A breaker that trips even with its handle held on needs a contact carrier whose own pivot can give way, and this lever holds that pivot until a catch lets it go. It swings up to 21 degrees on a fixed 2 mm dowel between faces at z = -3.65 and 5.15; from the dowel, with x to the rear and y up, the carrier hangs at (2, -9) on a 2.5 mm pin, free between z = 1 and 5.1, and pushes rearward with 25 N, while the catch, 0.6 mm deep with its foot at (16.0, -26.7), holds the lever 2.75 degrees from rest and spans z = -0.8 to 5. The lever must also show red behind a front window at y = -4.7, z = -6.2 to -1.2, when a green flag swings away, and keep that flag, whose face is at z = -5.8, on its stud; 1,000,000 a year, used indoors.

The catch is only 0.6 mm deep, so the lever must keep its size and must not tilt. I mould it in red PBT-GF30, which takes up little water; the colour makes it its own indicator.

The tail reaches 31 mm from the dowel, against 9 mm for the carrier's pin, so 25 N there leaves only 25 x 9 / 31 = 7 N on the catch. That keeps the force needed to trip low. The tail is 1.9 mm thick and narrows toward its end, as the bending moment does. At rest it stands about 1.5 mm short of the catch, which is the room to re-cock.

The hub on the dowel is 8.5 mm long: 0.1 mm of play tilts the tail's end by 0.1 x 31 / 8.5 = 0.4 mm. The second hub, 3.9 mm long with a 2.6 mm hole, leaves the carrier 0.2 mm of end play.

A vane 9 mm high and 1.2 mm thick reaches behind 4.3 mm of the window's 5 mm width; the last 0.7 mm, on the side of the flag's arm, shows no red. It ends 0.3 mm above the flag, which therefore cannot leave its stud. A vane long enough for the whole window would strike the flag, so the window in the case must be shortened to end at z = -5.5 instead of -6.2; all 4.3 mm of it then show red.

The part in CadQuery (millimetres):

```python
"""Latch lever. Holds the carrier's pivot while its tail is caught; once freed, the contacts open whatever the handle does."""

import cadquery as cq

DRAFT = 0.6
LATCH_PIN = (-58.5, 15)
CARRIER_PIN = (-56.5, 6)
PIN_D = 2
PLAY = 0.1
HUB_D = 4.2
HUB_Z = 5
HUB_FOOT = -3.5
PIVOT_D = 2.5
CARRIER_Z = (-1, 1)
LATCH_Z = 3.1
FLAG_Z = (-7.3, -5.8)
LATCH = [(-1.8, 0), (-1.6, -10.5, 4), (9.5, -19.8, 15), (13, -27.7, 0.5), (14.7, -27.4), (10.9, -17.3, 12), (4.4, -8.5, 6), (1.8, 0.5)]
VANE = [(-3.6, -1), (-3.6, -10), (-2.4, -10), (-2.4, -1)]  # stands over the flag's arm through its whole swing, and keeps it on its stud


def outline(corners):
    """A sketch through corners (x, y) or (x, y, radius)."""
    points = [corner[:2] for corner in corners]
    sketch = cq.Sketch().polygon([*points, points[0]])
    for x, y, *radius in corners:
        if radius:
            sketch = sketch.reset().vertices(cq.selectors.NearestToPointSelector((x, y, 0))).fillet(*radius)
    return sketch.reset()


pin = (CARRIER_PIN[0] - LATCH_PIN[0], CARRIER_PIN[1] - LATCH_PIN[1])
lever = (
    cq.Workplane("XY", origin=(0, 0, HUB_Z))
    .placeSketch(outline(LATCH))
    .extrude(LATCH_Z - HUB_Z, taper=DRAFT)
    .polyline([*VANE[:2], (0, VANE[1][1]), (0, VANE[0][1])])
    .close()
    .extrude(LATCH_Z - HUB_Z, taper=DRAFT)
    .polyline(VANE)
    .close()
    .extrude(FLAG_Z[1] + 0.3 - HUB_Z, taper=DRAFT)  # shows red behind the window when the flag has swung away
)
for at, d, foot in (((0, 0), PIN_D, HUB_FOOT), (pin, PIVOT_D, CARRIER_Z[1] + PLAY)):
    lever = (
        lever.moveTo(*at)
        .circle((d + HUB_D - PIN_D) / 2)
        .extrude(foot - HUB_Z, taper=DRAFT)
        .moveTo(*at)
        .hole(d + PLAY)
    )

result = lever
```
